Each end of a motor's stator stack needs insulation between the iron and twelve coils that a needle winds in place. From the axis, the stack's bore is 37 mm in radius and its twelve teeth are 10.5 mm wide from 38.5 to 53.5 mm, with 3.5 mm slot mouths that the needle uses. Round notches of 9 mm diameter lie behind eleven teeth at 61 mm radius. On one end face, 2 mm pegs stand 0.3 mm proud at 46 mm radius on every second tooth. A film 0.25 mm thick lines each slot and stands 2.5 mm out of the iron at both ends, so the insulation must let it through.

Every coil has 47 turns of 1.06 mm wire. On one end its two ends go to 1.2 mm pins at 56.5 mm radius, 7.5 degrees either side of the tooth, and a circuit board (76 to 119 mm diameter) lies 10.5 mm above the iron. The housing's bore is 120.5 mm. Windings run hot and the material must not feed a flame. We build 20,000 motors a year.

One ring does the work of twelve loose caps and goes on in one move. It is injection moulded in PBT-GF30 V0, stiff enough for the winding pull and flame retardant. The same shape serves both ends, so there is one mould; the end without pins leaves its holes empty.

The floor is 2.5 mm thick. Over each tooth a saddle rises to 3.5 mm with rounded edges, so the first turns don't bend over a sharp corner. Cheeks inside and outside hold the coil. They rise to 10.5 mm, the outer one only over its middle 9 mm, and so also carry the board.

Pin bosses are 7 mm high, with holes of 1.19 mm that grip the 1.2 mm pins. Three tongues, 3.6 mm wide and 3 mm long, drop into the notches and clock the ring. Six shallow pockets clear the pegs. The slots stay open to the bore for the needle.

CAD program (CadQuery, mm):

```python
"""Tooth insulator."""

from math import cos, radians, sin, tan
import cadquery as cq

STATOR_BORE = 74
TEETH, TOOTH_W, SLOT_FRONT, SLOT_BACK = 12, 10.5, 38.5, 53.5
NEEDLE_LANE = 3.5  # the slot's mouth, and the way left between two coils for a needle of 2.6
HALF_PITCH = 180 / TEETH
STACK_NOTCH = 9
STACK_NOTCH_R = 61
INTERLOCK_D, INTERLOCK_H, STATOR_INTERLOCK_R = 2, 0.3, 46
LINER_T, LINER_R, LINER_APEX_R = 0.25, 0.3, 3
INSULATOR_D, INSULATOR_T, SADDLE_H, CHEEK_T, CHEEK_H, BOSS_H, TONGUE_W, TONGUE_L = 119.2, 2.5, 3.5, 2, 10.5, 7, 3.6, 3
PIN_D = 1.2
PIN_FOOT = 3
PIN_R = 56.5
PIN_ANGLE = 90 / TEETH


def polar(r, angle):
    return r * cos(radians(angle)), r * sin(radians(angle))


def turned(points, angle):
    """Outline points (x, y), turned about the origin."""
    c, s = cos(radians(angle)), sin(radians(angle))
    return [(x * c - y * s, x * s + y * c) for x, y in points]


def slot_edge(x):
    """How far from a tooth's middle the needle's lane begins at x."""
    return x * tan(radians(HALF_PITCH)) - NEEDLE_LANE / 2 / cos(radians(HALF_PITCH))


def make_slot():
    """One slot, centred on +x and open to the bore."""
    mouth, flank = STATOR_BORE / 2 - 1.5, TOOTH_W / 2
    wall = turned([(SLOT_FRONT, slot_edge(SLOT_FRONT)), (SLOT_FRONT, flank), (SLOT_BACK, flank)], -HALF_PITCH)
    half = [(mouth, -NEEDLE_LANE / 2), *wall]
    apex = (SLOT_BACK / cos(radians(HALF_PITCH)), 0)
    return (
        cq.Workplane("XY")
        .polyline([*half, apex, *((x, -y) for x, y in reversed(half))])
        .close()
        .extrude(INSULATOR_T)
        .edges("|Z")
        .filter(lambda e: abs(e.Center().y) > NEEDLE_LANE)
        .fillet(LINER_R + LINER_T)
        .edges("|Z")
        .edges(">X")
        .fillet(LINER_APEX_R + LINER_T)
    )


COIL_BACK = SLOT_BACK - LINER_T
COIL_R = 1
PIN_SPOTS = [polar(PIN_R, a) for a in (-PIN_ANGLE, PIN_ANGLE)]


def cheek(front, back, half_width, top, taper):
    """A drafted wall across the tooth, from the insulator's face up to top."""
    return (
        cq.Workplane("XY", origin=((front + back) / 2, 0, INSULATOR_T))
        .rect(back - front, 2 * half_width)
        .extrude(top - INSULATOR_T, taper=taper)
    )


def tooth_furniture():
    """What stands on the insulator over the tooth along +x: a saddle for the coil's end between two cheeks, and two bosses for the pins."""
    back = SLOT_BACK + CHEEK_T
    tooth = (
        cq.Workplane("XY", origin=(SLOT_FRONT - 0.5, 0, INSULATOR_T))
        .box(SLOT_BACK - SLOT_FRONT + 1, TOOTH_W, SADDLE_H - INSULATOR_T, centered=(False, True, False))
        .edges("|X and >Z")
        .fillet(COIL_R - 0.1)
        .union(cheek(STATOR_BORE / 2, SLOT_FRONT, slot_edge(SLOT_FRONT) - 0.6, CHEEK_H, 0.6))
        .union(cheek(SLOT_BACK, back, slot_edge(COIL_BACK), BOSS_H, 1))
        .union(cheek(SLOT_BACK, back, 4.5, CHEEK_H, 1))
    )
    for x, y in PIN_SPOTS:
        boss = cq.Solid.makeCone(2.2, 2.05, BOSS_H - INSULATOR_T, cq.Vector(x, y, INSULATOR_T))
        tooth = tooth.union(cq.Workplane(obj=boss))
    return tooth


def make_tooth_insulator():
    """A ring that covers one end of the stack, with a tooth along +x; three tongues clock it in the stack's notches."""
    insulator = cq.Workplane("XY").circle(INSULATOR_D / 2).circle(STATOR_BORE / 2).extrude(INSULATOR_T)
    slot = make_slot()
    for k in range(TEETH):
        insulator = insulator.cut(slot.rotate((0, 0, 0), (0, 0, 1), HALF_PITCH + 360 / TEETH * k))

    tongues = (
        cq.Workplane("XY")
        .polarArray(STACK_NOTCH_R, 0, 360, 3)
        .circle(STACK_NOTCH / 2 - 0.05)
        .extrude(-TONGUE_L)
        .intersect(
            cq.Workplane("XY").polarArray(STACK_NOTCH_R, 0, 360, 3).rect(STACK_NOTCH, TONGUE_W).extrude(-TONGUE_L)
        )
        .intersect(cq.Workplane("XY").circle(INSULATOR_D / 2 - 0.1).extrude(-TONGUE_L))
    )
    insulator = insulator.union(tongues)

    furniture = tooth_furniture()
    for k in range(TEETH):
        insulator = insulator.union(furniture.rotate((0, 0, 0), (0, 0, 1), 360 / TEETH * k))

    pins = (
        cq.Workplane("XY", origin=(0, 0, PIN_FOOT))
        .polarArray(PIN_R, PIN_ANGLE, 360, 2 * TEETH)
        .circle(PIN_D / 2 - 0.005)
        .extrude(BOSS_H)
    )
    # room for the last sheet's pegs
    pegs = (
        cq.Workplane("XY")
        .polarArray(STATOR_INTERLOCK_R, 0, 360, TEETH // 2)
        .circle(INTERLOCK_D / 2 + 0.5)
        .extrude(INTERLOCK_H + 0.2)
    )
    return insulator.cut(pins).cut(pegs)


result = make_tooth_insulator()
```
